- The turning half of a direct drive for one axis of a camera head.
- Heights are from the output face, inward. Bearings: 50 × 65 × 7 mm from 8 mm, and 30 × 42 × 7 mm from 45 mm, with a 2 mm spacer in front of the second.
- Motor rotor: 40 mm bore, 22 mm long, from 21 mm, with 0.6 mm of air gap.
- An M30 × 1 ring nut, 4 mm high, draws up the rear bearing from 52 mm. If it came loose, the head must still not drop.
- The driven arm has a 36 mm seat 3 mm deep, and four M4 screws and a 4 mm dowel at 29 mm radius.
- The output end turns in a 73 mm mouth, no deeper than 8 mm.
- A cable capsule 22 mm across must pass through the middle.
- Worst load: 14 kg held 0.2 m ahead of the output face; 3.5 N m of torque.
- 36 a year.

The capsule sets a 24 mm bore, and the outside steps down from it in the order of assembly: 50 mm for the front bearing, 40 for the rotor, 30 for the rear bearing. Both bearing seats, the rotor seat and the thread are turned in one chucking, which keeps the air gap even.

Stress does not decide much. The rear bearing pushes with 137 × 212 / 37 = 0.78 kN, and at the rotor's shoulder that makes about 22 N m, or 4 MPa. 7075 is strong enough for the fine M30 × 1 thread, and light.

The flange is 72 × 7 mm, which leaves 0.5 mm in the mouth. It has a 36 mm pilot 2.5 mm high, four M4 threads and a dowel hole, so the screws need not carry the torque. Behind the nut is a groove for a 28 mm circlip. It is the second hold, and with 1.3 mm of wall under it, it carries load only if the nut lets go.

The model, in build123d:

```python
"""Drive shaft."""

import math
from build123d import *

SLIP, LEAD_IN = 0.04, 0.5  # clearance of a pilot, taken off the shaft; chamfer at a seat's mouth
DOWEL = 4
PIN_FIT = 0.02  # a pin's hole is reamed this much under to hold it, or over
FLANGE_D = 72
FLANGE_T = 7
FLANGE_PILOT = 36
FLANGE_SCREW_R = 29
SHAFT_BORE = 24
FRONT_BEARING, FRONT_BEARING_Z, REAR_BEARING, REAR_BEARING_Z, THIN_W = (50, 65), 8, (30, 42), 45, 7
STACK_Z = 23
STACK = 18
ROTOR_BORE = 40
NUT_Z = REAR_BEARING_Z + THIN_W
NUT_H = 4
CIRCLIP_SHAFT = 28
CIRCLIP_GROOVE = (26.6, 1.6)
CIRCLIP_EDGE = 2.1
DOWN = (Align.CENTER, Align.CENTER, Align.MAX)
Z = Vector(0, 0, 1)


def at(point, way=Z):
    """The place of a hole or screw whose mouth looks this way."""
    return Location(Plane(origin=point, z_dir=way))


def polar(radius, angle):
    return radius * math.cos(math.radians(angle)), radius * math.sin(math.radians(angle))


def ring_of(radius, count, start=0):
    return [polar(radius, start + 360 * k / count) for k in range(count)]


def bore(d, depth):
    Cylinder(d / 2, depth, align=DOWN, mode=Mode.SUBTRACT)


def drilled(d, depth):
    """A blind hole that ends in the drill's point."""
    bore(d, depth)
    with Locations((0, 0, -depth)):
        Cone(0, d / 2, 0.3 * d, align=DOWN, mode=Mode.SUBTRACT)


def dowel_hole(depth, tight=False):
    """Reamed; the drill goes a little deeper."""
    bore(DOWEL + (-PIN_FIT if tight else PIN_FIT), depth)
    drilled(DOWEL - 0.2, depth + 1)


def chamfered(points):
    """The corners of an outline; a third number chamfers that corner."""
    corners = []
    for before, point, after in zip([points[-1], *points], points, [*points[1:], points[0]]):
        for other in (before, after) if len(point) > 2 else (None,):
            k = point[2] / math.dist(point[:2], other[:2]) if other else 0
            corners.append(tuple(p + k * (q - p) for p, q in zip(point[:2], other or point)))
    return corners


def half_section(points):
    """A turned piece's outline, as radius and height."""
    with BuildSketch(Plane.XZ) as section:
        Polygon(*chamfered(points), align=None)
    return section.sketch


FRONT_SEAT = FRONT_BEARING_Z + THIN_W
ROTOR_Z = STACK_Z - 2
RETAINER = 0.02
ROTOR_END, NUT_END = ROTOR_Z + STACK + 4, NUT_Z + NUT_H
CIRCLIP_Z = NUT_END + 0.2
SHAFT_END = CIRCLIP_Z + CIRCLIP_GROOVE[1] + CIRCLIP_EDGE
SHAFT_PROFILE = [(SHAFT_BORE / 2, -2.5, 1), ((FLANGE_PILOT - SLIP) / 2, -2.5, LEAD_IN), ((FLANGE_PILOT - SLIP) / 2, 0), (FLANGE_D / 2, 0, LEAD_IN), (FLANGE_D / 2, FLANGE_T, LEAD_IN), (FRONT_BEARING[0] / 2 + 1.5, FLANGE_T),
                 (FRONT_BEARING[0] / 2 + 1.5, FRONT_BEARING_Z), ((FRONT_BEARING[0] - RETAINER) / 2, FRONT_BEARING_Z), ((FRONT_BEARING[0] - RETAINER) / 2, FRONT_SEAT + 1, LEAD_IN), (ROTOR_BORE / 2 + 3, FRONT_SEAT + 1), (ROTOR_BORE / 2 + 3, ROTOR_Z),
                 ((ROTOR_BORE - SLIP) / 2, ROTOR_Z), ((ROTOR_BORE - SLIP) / 2, ROTOR_END, LEAD_IN), ((REAR_BEARING[0] - RETAINER) / 2, ROTOR_END), ((REAR_BEARING[0] - RETAINER) / 2, CIRCLIP_Z, 0.7),
                 (CIRCLIP_GROOVE[0] / 2, CIRCLIP_Z), (CIRCLIP_GROOVE[0] / 2, SHAFT_END - CIRCLIP_EDGE), (CIRCLIP_SHAFT / 2, SHAFT_END - CIRCLIP_EDGE), (CIRCLIP_SHAFT / 2, SHAFT_END, 0.3), (SHAFT_BORE / 2, SHAFT_END, LEAD_IN)]
FLANGE_SCREWS, FLANGE_DOWEL = ring_of(FLANGE_SCREW_R, 4, 45), (0, FLANGE_SCREW_R)

with BuildPart() as shaft:
    revolve(half_section(SHAFT_PROFILE), Axis.Z)
    with Locations(*[at((x, y, 0), -Z) for x, y in FLANGE_SCREWS]):
        bore(4, FLANGE_T)
    with Locations(at((*FLANGE_DOWEL, 0), -Z)):
        dowel_hole(FLANGE_T, tight=True)

result = shaft.part
```
